- Rear lashing point of a 1,900 kg walk-behind machine on a trailer; one on each side of its middle.
- Hangs under a 20 mm steel floor plate, whose underside is 160 mm above the ground.
- Takes a 3.25 t bow shackle: 19 mm pin, 27 mm between its jaws.
- Braking at 0.8 g gives 15 kN. One eye may have to take it all, with up to half of it sideways.
- Stay at least 90 mm above the ground.
- Road dirt and salt.
- Quantity: 400 a year.

A flat plate on edge does this with one cut and one weld. It is S355, laser-cut, 15 mm thick, and so passes easily between the shackle's jaws.

The hole is 24 mm for the 19 mm pin, and its centre is 32 mm below the floor to leave room for the shackle's own eyes. A 28 mm radius round it leaves 16 mm of steel at each side: 15 kN on 2 × 16 × 15 mm² is 31 MPa. The lowest point is then 100 mm above the ground.

The sideways pull governs the foot. The sides spread to 100 mm at the weld, where 7.5 kN × 32 mm on 3,750 mm³ gives 64 MPa.

The model, in FreeCAD:

```python
"""Rear eye, in side view: x runs to the rear from the machine's front axle, y up from the ground."""

import FreeCAD as App
import Part
from FreeCAD import Vector
from math import acos, atan2, cos, degrees, dist, radians, sin

FLOOR_Z = 160
LASHING_R = 28
LASHING_HOLE = 24
LASHING_T = 15
REAR_EYE = (1240, FLOOR_Z - 32)  # middle of the hole, 32 below the floor


def polar(r, angle, about=(0, 0)):
    return about[0] + r * cos(radians(angle)), about[1] + r * sin(radians(angle))


def heading(a, b):
    return degrees(atan2(b[1] - a[1], b[0] - a[0]))


right = (REAR_EYE[0] + 50, FLOOR_Z)
left = (REAR_EYE[0] - 50, FLOOR_Z)

# The sides run from the corners at the floor, tangent to the round end
tangent = heading(REAR_EYE, right) - degrees(acos(LASHING_R / dist(REAR_EYE, right)))
start = Vector(*polar(LASHING_R, 180 - tangent, REAR_EYE), 0)
bottom = Vector(*polar(LASHING_R, -90, REAR_EYE), 0)
end = Vector(*polar(LASHING_R, tangent, REAR_EYE), 0)

profile = Part.Wire([
    Part.Arc(start, bottom, end).toShape(),
    Part.makeLine(end, Vector(*right, 0)),
    Part.makeLine(Vector(*right, 0), Vector(*left, 0)),
    Part.makeLine(Vector(*left, 0), start),
])
plate = Part.Face(profile).extrude(Vector(0, 0, LASHING_T))
hole = Part.makeCylinder(LASHING_HOLE / 2, LASHING_T + 2, Vector(*REAR_EYE, -1))

result = plate.cut(hole)
Part.show(result)
```
